We need the toothed part of a servo motor's belt pulley. Distances run outward from the shaft's shoulder.

The shaft is 19 h6 and ends at 30.5. Its key is 6 wide, stands 12.0 from the axis and lies from 5.5 to 30.5. The belt is HTD 3M, 20 wide, on 36 teeth, with its centre at 27. A collar with a 30 bore is bonded on from 0 to 16 and guides the belt's inner edge. Its M5 screws, at 10.9, must reach the key and, a quarter turn away, the shaft. A pressed disc 1 thick with a bore of 27.45 guides the outer edge and has to be fixed to this part. Nothing may pass 45.

Peak torque is 7.17 N m, either way, and the belt pulls up to 390 N. Production is 60,000 a year.

The collar is separate, so the teeth can run the full length of the stock. That allows bought pulley bar in 6061-T6, which its maker hobs in long lengths, so that we cut no teeth. Extruded teeth wouldn't do: the outside diameter has a tolerance of under 0.1, and an extrusion varies by some tenths.

The teeth stay for 22, from 16 to 38, which gives a 20 belt 1 of play each side. Inside that they are turned away to a seat of 29.96 for the bonded collar. Outside it a seat of 27.4 takes the disc, and a lip is staked over to 28.4 to hold it. The whole core is 39.6 long.

The keyway is broached right through, 6.03 wide and 12.3 from the axis. Peak torque puts 7.17 N m / 9.5 mm = 755 N on the key's side, about 14 MPa over 22 x 2.5 mm. Cross holes of 5.3 let the M5 screws pass, so their thread is in the collar and they clamp on key and shaft.

The belt's pitch radius is 17.2, so peak torque takes 7.17 N m / 17.2 mm = 417 N between its two strands. The pull then passes the 390 N given, and the slack strand's tension adds to it. The core bears that easily, as even 600 N is only about 1 MPa over its 19 x 30.5 seat on the shaft. The shaft and its bearings must be checked for the higher pull, as the peak torque is needed.

The part in CadQuery (millimetres):

```python
"""Pulley core, with its lip as staked. z = 0 is the shaft's shoulder, and outward is -z."""

from math import hypot
import cadquery as cq

GLUE = 0.04
KEY_W = 6
PULLEY_TEETH, PULLEY_D, GROOVE_DEPTH, GROOVE_R, TIP_R = 36, 33.6, 1.2, 0.9, 0.3
PULLEY_BORE, PULLEY_KEYWAY, PULLEY_KEYWAY_W, BELT_W = 19, 12.3, KEY_W + 0.03, 22
PULLEY_HUB_L = 16
PULLEY_SEAT_D = 30
PULLEY_SCREW_Z = -10.9
PULLEY_CLEAR = 5.3
STAKE_SEAT_D, STAKE_D, STAKE_H = 27.4, 28.4, 0.6
RIM_D = 40
RIM_T = 1
TEETH_END = -PULLEY_HUB_L - BELT_W


def half_section(corners):
    """Half section of a round piece from its (diameter, z) corners."""
    return cq.Workplane("XZ").polyline([(d / 2, z) for d, z in corners]).close()


def pulley_teeth():
    return (
        cq.Workplane("XY", origin=(0, 0, TEETH_END))
        .circle(PULLEY_D / 2)
        .extrude(BELT_W)
        .polarArray(PULLEY_D / 2 - GROOVE_DEPTH + 2, 0, 360, PULLEY_TEETH)
        .slot2D(4, 2 * GROOVE_R)
        .cutBlind(BELT_W)
        .edges("|Z")
        .filter(lambda e: hypot(e.Center().x, e.Center().y) > PULLEY_D / 2 - 0.01)
        .fillet(TIP_R)
    )


CORE_END = TEETH_END - RIM_T - STAKE_H
CORE_SEAT = [(PULLEY_SEAT_D - 0.6, 0), (PULLEY_SEAT_D - GLUE, -0.8), (PULLEY_SEAT_D - GLUE, -PULLEY_HUB_L)]
CORE_BORE = [(PULLEY_BORE + 0.4, 0), (PULLEY_BORE, -0.2), (PULLEY_BORE, CORE_END + 0.3), (PULLEY_BORE + 0.6, CORE_END)]
STAKED_END = [(STAKE_D - 0.6, CORE_END), (STAKE_D, CORE_END + 0.3), (STAKE_D, CORE_END + STAKE_H), (STAKE_SEAT_D, CORE_END + STAKE_H)]

body = half_section([*CORE_SEAT[::-1], *CORE_BORE, *STAKED_END, (STAKE_SEAT_D, -PULLEY_HUB_L)]).revolve(360, (0, 0), (0, 1))
core = (
    pulley_teeth()
    .faces(">Z")
    .workplane(origin=(0, 0, 0))
    .hole(PULLEY_BORE + 2)
    .union(body)
    .cut(cq.Workplane("XY").box(PULLEY_KEYWAY, PULLEY_KEYWAY_W, 100, centered=(False, True, True)))
)
for plane in ("YZ", "XZ"):
    core = core.cut(
        cq.Workplane(plane, origin=(0, 0, PULLEY_SCREW_Z)).circle(PULLEY_CLEAR / 2).extrude(RIM_D / 2, both=True)
    )

result = core
```
